- Closes a mini quadcopter's frame from above, forms the duct inlets and stiffens the airframe.
- Datum (mm): floor z 0; x, y from the middle of the rotors; nose −y.
- Lower frame: flat face z 28.5; duct rings of radius 33.85 to 34.95 about (±51,±37.25), up to z 32.8.
- Propellers: tip radius 31.4.
- Ø1.4 screws from below, ending at z 32 to 32.5: (±25.2,±63.1), (±86.1,±24.5), (±72.5,±67.9), (±19.7,±56), (±21,±15).
- Guards: stand on z 35; hooks catch under the outer edge at radius 38, z 28.5; posts Ø3.3 at (±60,0).
- Top cover: stands on z 35, inner faces x ±16.9.
- Boards and screw towers rise to z 41 within x ±15.6, at y −45 to −38 and −27 to 52.
- Sensor's lead: its sockets and plugs rise to z 34.7 within x ±4, at y −66.3 to −60 and −28.6 to −22.3; between them six wires, 5.5 mm wide together, lie on the lower frame, up to z 29.3.
- Sensor window: fills the nose ahead of y −60.5, z 28.5 to 34.
- Load: 20 N upward under one motor.
- Quantity: 100,000 yearly.

With the lower frame this piece makes a closed box, so a 1 mm deck and 1 mm skirt are enough over most of it. I mould it in ABS with 1° of draft on the skirt.

Each duct inlet narrows to 66 mm and is rounded by 1.3 mm to lead the air in. Its lip hangs to z 33 and stops 0.2 mm above the lower frame's ring, so the outer faces meet first.

The boards and towers need a large opening in the middle, which weakens the deck between left and right. I leave a crossbar and two ties across it, the ties with ribs 5.5 mm deep below; the front one is notched to 4 mm in the middle, over the sensor's lead. Upright ribs, 3.5 mm above the deck, run along the joint between ducts and fuselage. Their outer faces also locate the cover, with about 0.1 mm of play.

The screw bosses are cored from below with 1.1 mm pilots, 5.5 mm deep, so no screw shows on top.

The part in build123d (millimetres):

```python
"""Upper frame."""

import functools
import math
from build123d import *

WALL = 1.0
DRAFT, LEAST_DRAFT, UNDRAFTED = 1.0, 0.7, 3  # outer walls; ribs and core pins; the height that needs none
FIT = 0.1  # play a side between mouldings
PILOT_D = 1.1
BOSS_D = 3.2
LEAD_IN = 0.2
UNDER_Z = 27.5
DECK_Z = 35
COVER_Z = 43
SPLIT_Z = UNDER_Z + WALL  # the two frames meet here
CEILING_Z = DECK_Z - WALL
ROTOR_X, ROTOR_Y = 51, 37.25
DUCT_R, THROAT_R, LIP_R, LIP_DEPTH = 38, 33, 1.3, 2
BORE_R, BORE_WALL = 33.85, 1.1  # the lower frame's ring stands under the lip, between the upper frame's bosses
WAIST_R, DECK_EDGE = 2, 0.4
RING_SCREW_R, RING_BOSS_D = 36.5, 2.8
RING_SCREW_ANGLE, EAR_ANGLE = 135, 149
RIM_SCREW_R, RIM_SCREW_ANGLES = 37.4, (-20, 55)  # their bosses bulge out of the skirt, under the guards
WAIST_SCREW = (21, 15)
UPSTAND_Y0, UPSTAND_Y1, UPSTAND_H = 14, 57, 3.5  # ribs that stiffen the deck where a duct meets the fuselage, and locate the cover
DECK_LEDGE, CROSSBAR_Y, CROSSBAR_W, STUB_D = 2, -34.5, 5, 3.6
TIE_Y, TIE_W, TIE_NOTCH_W, TIE_NOTCH_H = 56, 4, 7, 1.5
HULL_X = 17.9
TAIL_Y, TAIL_CORNER, TAIL_SHOULDER_Y = 66, (14.9, 65.1), 60
NOSE_Y, NOSE_CORNER, NOSE_SHOULDER_Y, NOSE_BULGE = -78.8, (12.2, -77.7), -67, (15.6, -72.6)
GUARD_SCREW_X = 60
VISOR_Y = -60.5
UP = (Align.CENTER, Align.CENTER, Align.MIN)


def lean(height, angle=DRAFT):
    """How far a drafted wall steps back over its height."""
    return abs(height) * math.tan(math.radians(angle))


def polar(r, angle, centre=(0, 0)):
    return centre[0] + r * math.cos(math.radians(angle)), centre[1] + r * math.sin(math.radians(angle))


def both(x, y):
    return [(x, y), (-x, y)]


def four(x, y):
    return [(x, y), (-x, y), (-x, -y), (x, -y)]


def level(z):
    return Plane.XY.offset(z)


ROTOR = (ROTOR_X, ROTOR_Y)
ROTORS = four(*ROTOR)
RING_SCREW = polar(RING_SCREW_R, RING_SCREW_ANGLE, ROTOR)
EAR_SCREW = polar(RING_SCREW_R, EAR_ANGLE, ROTOR)
RIM_SCREW_PLACES = [polar(RIM_SCREW_R, angle, ROTOR) for angle in RIM_SCREW_ANGLES]
RIM_SCREWS = [p for place in RIM_SCREW_PLACES for p in four(*place)]
RING_SCREWS = four(*RING_SCREW) + RIM_SCREWS
BELLY_SCREWS = four(*EAR_SCREW) + four(*WAIST_SCREW)


def posts(points, root_z, tip_z, d):
    """Drafted round posts, d across at their tips."""
    radii = (d / 2 + lean(tip_z - root_z), d / 2)
    with BuildPart() as part:
        with Locations(*[(x, y, min(root_z, tip_z)) for x, y in points]):
            Cone(*(radii if tip_z > root_z else radii[::-1]), abs(tip_z - root_z), align=UP)
    return part.part


def pins(points, mouth_z, end_z, d, lead_in=0.0, draft=0.0):
    """Round pins and plain holes, with a chamfer at the mouth."""
    depth = abs(end_z - mouth_z)
    with BuildPart() as part:
        with Locations(*[Plane((x, y, mouth_z), z_dir=(0, 0, end_z - mouth_z)).location for x, y in points]):
            if draft:
                Cone(d / 2 + lean(depth / 2, draft), d / 2 - lean(depth / 2, draft), depth, align=UP)
            else:
                Cylinder(d / 2, depth, align=UP)
            if lead_in:
                Cone(d / 2 + lead_in, d / 2, lead_in, align=UP)
    return part.part


def pilots(points, mouth_z, end_z, d=PILOT_D):
    """Cored holes for screws; the deep ones have draft."""
    return pins(points, mouth_z, end_z, d, LEAD_IN, LEAST_DRAFT if abs(end_z - mouth_z) > UNDRAFTED else 0)


def ribs(points, root_z, tip_z, width, length, draft=LEAST_DRAFT):
    """Drafted ribs, width by length at their tips."""
    grow = 2 * lean(tip_z - root_z, draft)
    with BuildPart() as part:
        for point in points:
            for z, more in ((root_z, grow), (tip_z, 0)):
                with BuildSketch(level(z)), Locations(point):
                    Rectangle(width + more, length + more)
            loft(ruled=True)
    return part.part


def ring(section, start=0, end=360):
    """A section of (radius, z) corners, turned about z."""
    with BuildPart() as part:
        with BuildSketch(Plane.XZ.rotated((0, 0, start))):
            Polygon(*section, align=None)
        revolve(axis=Axis.Z, revolution_arc=end - start)
    return part.part


def band(r0, r1, z0, z1, start=0, end=360):
    return ring([(r0, z0), (r1, z0), (r1, z1), (r0, z1)], start, end)


@functools.cache
def hull(inset=0.0):
    """The fuselage seen from above."""
    with BuildSketch() as outline:
        with BuildLine():
            ThreePointArc(TAIL_CORNER, (0, TAIL_Y), both(*TAIL_CORNER)[1])
            ThreePointArc(NOSE_CORNER, (0, NOSE_Y), both(*NOSE_CORNER)[1])
            for side in (0, 1):
                Polyline([both(*p)[side] for p in (TAIL_CORNER, (HULL_X, TAIL_SHOULDER_Y), (HULL_X, NOSE_SHOULDER_Y))])
                ThreePointArc(*[both(*p)[side] for p in ((HULL_X, NOSE_SHOULDER_Y), NOSE_BULGE, NOSE_CORNER)])
        make_face()
        if inset:
            offset(amount=-inset, kind=Kind.INTERSECTION)
    return outline.sketch


def stack(outline, steps):
    """A body through an outline at (z, inset) steps."""
    with BuildPart() as part:
        for z, inset in steps:
            with BuildSketch(level(z)):
                add(outline(inset))
        loft(ruled=True)
    return part.part


@functools.cache
def frame_outline(inset=0.0):
    """Ducts, waist and fuselage seen from above."""
    notch_x = ROTOR_X + math.sqrt((DUCT_R + WAIST_R) ** 2 - ROTOR_Y**2)
    with BuildSketch() as outline:
        Polygon((notch_x, 0), *ROTORS[:2], (-notch_x, 0), *ROTORS[2:], align=None)
        with Locations(*both(notch_x, 0)):
            Circle(WAIST_R + inset, mode=Mode.SUBTRACT)
        with Locations(*ROTORS):
            Circle(DUCT_R - inset)
        add(hull(inset))
    return outline.sketch


def visor_space(play=0.0):
    """The notch in the nose that the visor fills."""
    with BuildPart() as part:
        with BuildSketch(Plane.YZ):
            back = VISOR_Y - play
            Polygon((NOSE_Y - WALL, SPLIT_Z), (back, SPLIT_Z), (back - lean(CEILING_Z - SPLIT_Z, 3), CEILING_Z), (NOSE_Y - WALL, CEILING_Z), align=None)
        extrude(amount=HULL_X + WALL, both=True)
    return part.part


@functools.cache
def upper_room():
    return stack(frame_outline, [(SPLIT_Z, WALL), (CEILING_Z, WALL + lean(CEILING_Z - SPLIT_Z))])


@functools.cache
def make_upper_frame():
    top = lean(DECK_Z - DECK_EDGE - SPLIT_Z)
    with BuildPart() as lip:
        with BuildSketch(Plane.XZ) as section:
            Polygon((0, SPLIT_Z), (THROAT_R, SPLIT_Z), (THROAT_R, DECK_Z), (BORE_R + WALL, DECK_Z), (BORE_R + WALL, COVER_Z), (0, COVER_Z), align=None)
            fillet(section.vertices().sort_by_distance((THROAT_R, DECK_Z, 0))[0], LIP_R)
        revolve(axis=Axis.Z)
    with BuildPart() as frame:
        add(stack(frame_outline, [(SPLIT_Z, 0), (DECK_Z - DECK_EDGE, top), (DECK_Z, top + DECK_EDGE)]))
        add(posts(RIM_SCREWS, SPLIT_Z, DECK_Z, BOSS_D - 2 * FIT))
        add(upper_room(), mode=Mode.SUBTRACT)
        with Locations(*ROTORS):
            add(band(THROAT_R - WALL, THROAT_R + BORE_WALL, DECK_Z - LIP_DEPTH, CEILING_Z))
            add(lip.part, mode=Mode.SUBTRACT)
        # opening under the cover, with a crossbar and two ties that join the roots of the left and right ducts
        with BuildSketch(level(CEILING_Z)):
            add(hull(DECK_LEDGE))
            with Locations((0, CROSSBAR_Y)):
                Rectangle(2 * HULL_X, CROSSBAR_W, mode=Mode.SUBTRACT)
            with GridLocations(0, 2 * TIE_Y - TIE_W + 2 * WALL, 1, 2):
                Rectangle(2 * HULL_X, TIE_W, mode=Mode.SUBTRACT)
        extrude(amount=WALL, mode=Mode.SUBTRACT)
        add(ribs([(0, TIE_Y), (0, -TIE_Y)], CEILING_Z, SPLIT_Z, 2 * HULL_X - WALL, WALL))
        add(ribs([(0, -TIE_Y)], SPLIT_Z, SPLIT_Z + TIE_NOTCH_H, TIE_NOTCH_W, 2 * WALL), mode=Mode.SUBTRACT)  # for the sensor's lead
        add(ribs(four(HULL_X - 1.5 * WALL - FIT, (UPSTAND_Y0 + UPSTAND_Y1) / 2), CEILING_Z, DECK_Z + UPSTAND_H, 0.9 * WALL, UPSTAND_Y1 - UPSTAND_Y0))
        # a rib on the crossbar leads the melt from the sprue's stub to both sides
        add(ribs([(0, CROSSBAR_Y)], DECK_Z, DECK_Z + UPSTAND_H / 2, 2 * (HULL_X - 1.5 * WALL), 2 * WALL))
        add(posts([(0, CROSSBAR_Y)], DECK_Z, DECK_Z + UPSTAND_H, STUB_D))
        add(visor_space(), mode=Mode.SUBTRACT)
        # screw bosses
        with BuildPart():
            add(posts(four(*RING_SCREW) + four(*EAR_SCREW), CEILING_Z, SPLIT_Z, RING_BOSS_D))
            add(posts(RIM_SCREWS, CEILING_Z, SPLIT_Z, BOSS_D - FIT))
            add(stack(frame_outline, [(SPLIT_Z, WALL / 2), (CEILING_Z, WALL / 2)]), mode=Mode.INTERSECT)
        add(posts(four(*WAIST_SCREW), CEILING_Z, SPLIT_Z, BOSS_D))
        add(pilots(RING_SCREWS + BELLY_SCREWS, SPLIT_Z, CEILING_Z), mode=Mode.SUBTRACT)
        add(pins(both(GUARD_SCREW_X, 0), DECK_Z, CEILING_Z, BOSS_D + 2 * FIT, LEAD_IN), mode=Mode.SUBTRACT)
    return frame.part


result = make_upper_frame()
```
